Middle slice of a robot servo's case, between two covers; it carries motor, gears and board. Datum: output axis; z toward the driven face, y toward the short end; mm.
- Covers meet it at z 10 and −8.5; outline 24.4×45, y 12 to −33.
- Bearing 13×3.5: y 0, front face z 2.5; 360 N.
- Fixed pin 2.985: y −12.75, end z −0.6; 390 N.
- Motor 17, nose 5×1, pinion 3.87 to z 4.55: y −23.25, face z 1.4; M1.6 screws at x ±6.
- Bush 5.02×2: motor axis, top z 7.75, inside a turning 8.1 bore.
- Wheels: 20 at y 0, from z 5.45; 18.35 at y −12.75, z 2.7–3.7; 16.76 on the motor axis, from z 3.95.
- Dowels 2×8, 3.5 proud: (10.3, 6.35), (−10.3, −27.35).
- M2 screws pass (±9.3, 9.25), (±9.3, −30.25).
- Board, 21.8 wide: front z −6.8, M1.6 at (±8, −12.8), 4.5 clear ahead; rear cover's 0.5 lip behind.
- Motor heat 6 W; 1,500 yearly.

The shell has to hold bearing, pin, motor and dowels true to each other and carry 6 W away. Milled aluminium 6061-T6 does both, and 1,500 a year would not repay a casting tool. The locating bores are cut in one set-up; the rear is the second.

A deck divides the shell. In front, a chamber of two arcs (radii 10.2 and 9) and their tangents clears the wheels by at least 0.2 mm and leaves 2 mm of side wall at the 20 mm gear.

The bush has to sit above the motor, so a 7.5 mm tower rises from the deck, 0.3 mm clear of the turning bore. One 5 mm bore takes motor nose, pinion and bush. The 18.35 mm wheel overlaps the tower, so a slot 1.4 mm high is cut into it.

The pin's hole is 2.975 mm, a 0.01 mm press. Behind the deck, a 17.1 mm bore takes the motor, a shallow recess takes the board and the lip, and a deeper bay gives the board's parts 4.8 mm.

The part in build123d (millimetres):

```python
"""Middle shell."""

import math
from build123d import *

BODY_L = 45
BODY_W = 24.4
BODY_R = 2
TOP = 12  # output axis to the top face
BOTTOM = TOP - BODY_L
BODY_Y = TOP - BODY_L / 2
SHELL_FRONT_Z, SHELL_REAR_Z = 10, -8.5
LEAD = 0.3  # lead-in of seats
PITCH = {1.6: 0.35, 2: 0.4, 2.5: 0.45, 3: 0.5}
TAP_RUN_ON = 2  # pitches of drilled hole under a blind thread
REAM_STOCK, REAM_RUN_ON = 0.15, 0.6  # a blind reamed hole's pilot is so much narrower and deeper; its step stops a pin
CASE_HOLE_D = 2.2
CASE_SCREW_X, CASE_SCREW_Y = 9.3, 19.75
CASE_SCREWS = [(sx * CASE_SCREW_X, BODY_Y + sy * CASE_SCREW_Y) for sx, sy in ((1, 1), (-1, 1), (-1, -1), (1, -1))]
DOWEL_D = 2
DOWEL_L = 8
DOWEL_OUT = 3.5
DOWEL_X = 10.3
DOWEL_Y = 16.85
DOWELS = [(s * DOWEL_X, BODY_Y + s * DOWEL_Y) for s in (1, -1)]
DOWEL_Z = SHELL_FRONT_Z + DOWEL_OUT - DOWEL_L
STAGES = [(0.3, (10, 0.45), (61, -0.92)), (0.3, (15, 0.6), (56, -1.07)), (0.3, (12, 0.4), (58, -0.4)), (0.5, (12, 0.5), (39, -0.5))]
MOTOR_CENTRES, OUTPUT_CENTRES = (module * (pinion[0] + wheel[0]) / 2 for module, pinion, wheel in STAGES[2:])
MIDDLE_Y = -OUTPUT_CENTRES  # gear pin
MOTOR_Y = MIDDLE_Y - MOTOR_CENTRES  # motor and second gear; their shifts bring the first two stages to this distance too
PIN_BORE = 3
PIN_D = PIN_BORE - 0.015  # a close running fit, ground on both faces, since its play shows as backlash at the output
SHAFT_PRESS = 0.01
RING_PRESS = 0.005
CHAMBER_R = 10.2
CHAMBER_END_R = 9
CHAMBER_END_Y = -22.85
FLOOR_Z = 2.5
TOWER_D, TOWER_Z, TOWER_BORE = 7.5, 7.75, 5  # one bore takes the motor's nose, its pinion and the second gear's bush
SLOT_R, SLOT_H = 9.4, 1.4  # the first wheel reaches into the tower
DECK_SEAT_D, DECK_SEAT_Z = round(PIN_D - SHAFT_PRESS, 3), -0.6  # the gear pin is pressed into the deck
BEARING_D = 13
BEARING_W = 3.5
BEARING_LIP_D = 11.6
DECK_BEARING_Z = FLOOR_Z - BEARING_W
MOTOR_D = 17
MOTOR_Z = 1.4
MOTOR_PLAY = 0.1
MOTOR_MOUTH_D = 17.9
SMALL_SCREW_D, SMALL_HOLE_D = 1.6, 1.8
MOTOR_SCREW_X = 6
MOTOR_SCREWS = [(s * MOTOR_SCREW_X, MOTOR_Y) for s in (1, -1)]
BOARD_T = 1
BOARD_Z = -7.8
BOARD_SCREWS = [(s * 8, -12.8) for s in (1, -1)]
BOARD_THREAD_L = 3.7
REBATE_WALL, REBATE_CUT, REBATE_R = 1.1, 6.4, 3  # takes the board and the rear cover's lip
BAY_LEDGE, BAY_END_Y, BAY_CUT, BAY_Z = 0.7, -13.3, 6.3, -2
ON_BASE = (Align.CENTER, Align.CENTER, Align.MIN)


def level(z):
    return Plane.XY.offset(z)


def polar(r, a):
    return r * math.cos(a), r * math.sin(a)


def pilot_d(d):
    """The drill before a reamer."""
    return round(round(d * 20) / 20 - REAM_STOCK, 2)


def turned(points):
    """The solid of a closed (radius, z) profile."""
    with BuildPart() as body:
        with BuildSketch(Plane.XZ) as section:
            with BuildLine():
                Polyline(*points, close=True)
            make_face()
        revolve(section.sketch, Axis.Z)
    return body.part


def seat(d, mouth, floor, lead=LEAD):
    """The room of a flat-bottomed bore with a lead-in at its mouth."""
    way = math.copysign(1, floor - mouth)
    return turned([(0, mouth), (d / 2 + lead, mouth), (d / 2, mouth + way * lead), (d / 2, floor), (0, floor)])


def reamed(d, mouth, end, lead=LEAD):
    """The room of a blind reamed hole, with its pilot running on past it."""
    way, pilot = math.copysign(1, end - mouth), pilot_d(d) / 2
    floor = end + way * REAM_RUN_ON
    return turned([(0, mouth), (d / 2 + lead, mouth), (d / 2, mouth + way * lead), (d / 2, end), (pilot, end), (pilot, floor), (0, floor)])


def tapped(d, mouth, end):
    """The room of a blind thread, with the tap drill running on past it."""
    way, core = math.copysign(1, end - mouth), (d - PITCH[d]) / 2
    floor = end + way * TAP_RUN_ON * PITCH[d]
    return turned([(0, mouth), (d / 2, mouth), (d / 2, end), (core, end), (core, floor), (0, floor + way * core * math.tan(math.radians(20)))])


def octagon(width, top, bottom, top_cut, bottom_cut, radius):
    """A rectangle with its corners cut at 45 degrees and rounded."""
    x = width / 2
    half = [(x - bottom_cut, bottom), (x, bottom + bottom_cut), (x, top - top_cut), (x - top_cut, top)]
    with BuildSketch() as outline:
        Polygon(*half, *[(-u, v) for u, v in half[::-1]], align=None)
        fillet(outline.vertices(), radius)
    return outline.sketch


def oblong(width, length, radius):
    """A rounded rectangle on the middle of the body."""
    with BuildSketch() as outline:
        with Locations((0, BODY_Y)):
            RectangleRounded(width, length, radius)
    return outline.sketch


def chamber_outline():
    """Two arcs and their tangents."""
    lean = math.asin((CHAMBER_R - CHAMBER_END_R) / -CHAMBER_END_Y)
    (x, y), (u, v) = polar(CHAMBER_R, -lean), polar(CHAMBER_END_R, -lean)
    with BuildSketch() as outline:
        with BuildLine():
            top = ThreePointArc((x, y), (0, CHAMBER_R), (-x, y))
            end = ThreePointArc((-u, CHAMBER_END_Y + v), (0, CHAMBER_END_Y - CHAMBER_END_R), (u, CHAMBER_END_Y + v))
            Line(top @ 1, end @ 0)
            Line(end @ 1, top @ 0)
        make_face()
    return outline.sketch


def rebate_outline(inset=0.0, bottom=BOTTOM + REBATE_WALL, bottom_cut=None):
    """The lower corners stay parallel to the rebate's, wherever the bottom lies, unless their cut is given."""
    cut, wall = REBATE_CUT - inset * (2 - math.sqrt(2)), REBATE_WALL + inset
    return octagon(BODY_W - 2 * wall, TOP - wall, bottom, cut, bottom_cut or cut + BOTTOM + wall - bottom, REBATE_R - inset)


def bay_outline():
    return rebate_outline(BAY_LEDGE, BAY_END_Y, BAY_CUT)


seat_z = BOARD_Z + BOARD_T
with BuildPart() as shell:
    with BuildSketch(level(SHELL_REAR_Z)):
        add(oblong(BODY_W, BODY_L, BODY_R))
    extrude(amount=SHELL_FRONT_Z - SHELL_REAR_Z)
    # front: gear chamber, with the tower and the seats of bearing, gear pin and dowels
    with BuildSketch(level(FLOOR_Z)):
        add(chamber_outline())
    extrude(amount=SHELL_FRONT_Z - FLOOR_Z, mode=Mode.SUBTRACT)
    with Locations((0, MOTOR_Y, FLOOR_Z)):
        Cylinder(TOWER_D / 2, TOWER_Z - FLOOR_Z, align=ON_BASE)
    with Locations((0, MIDDLE_Y, FLOOR_Z)):
        Cylinder(SLOT_R, SLOT_H, align=ON_BASE, mode=Mode.SUBTRACT)
    add(seat(BEARING_D - RING_PRESS, FLOOR_Z, DECK_BEARING_Z), mode=Mode.SUBTRACT)
    Hole(BEARING_LIP_D / 2)
    with Locations((0, MIDDLE_Y)):
        add(reamed(DECK_SEAT_D, FLOOR_Z, DECK_SEAT_Z), mode=Mode.SUBTRACT)
    with Locations(*DOWELS):
        add(reamed(DOWEL_D, SHELL_FRONT_Z, DOWEL_Z), mode=Mode.SUBTRACT)
    # rear: board rebate, electronics bay and motor chamber
    for outline, floor in ((rebate_outline(), seat_z), (bay_outline(), BAY_Z)):
        with BuildSketch(level(floor)):
            add(outline)
        extrude(amount=SHELL_REAR_Z - floor, mode=Mode.SUBTRACT)
    with Locations((0, MOTOR_Y, SHELL_REAR_Z)):
        Cylinder(MOTOR_MOUTH_D / 2, seat_z - SHELL_REAR_Z, align=ON_BASE, mode=Mode.SUBTRACT)
    with Locations((0, MOTOR_Y)):
        add(seat(TOWER_BORE, TOWER_Z, MOTOR_Z), mode=Mode.SUBTRACT)
        add(seat(MOTOR_D + MOTOR_PLAY, seat_z, MOTOR_Z), mode=Mode.SUBTRACT)
        add(seat(TOWER_BORE, MOTOR_Z, FLOOR_Z), mode=Mode.SUBTRACT)
    with Locations(*MOTOR_SCREWS):
        Hole(SMALL_HOLE_D / 2)
    with Locations(*CASE_SCREWS):
        Hole(CASE_HOLE_D / 2)
    with Locations(*BOARD_SCREWS):
        add(tapped(SMALL_SCREW_D, seat_z, seat_z + BOARD_THREAD_L), mode=Mode.SUBTRACT)

result = shell.part
```
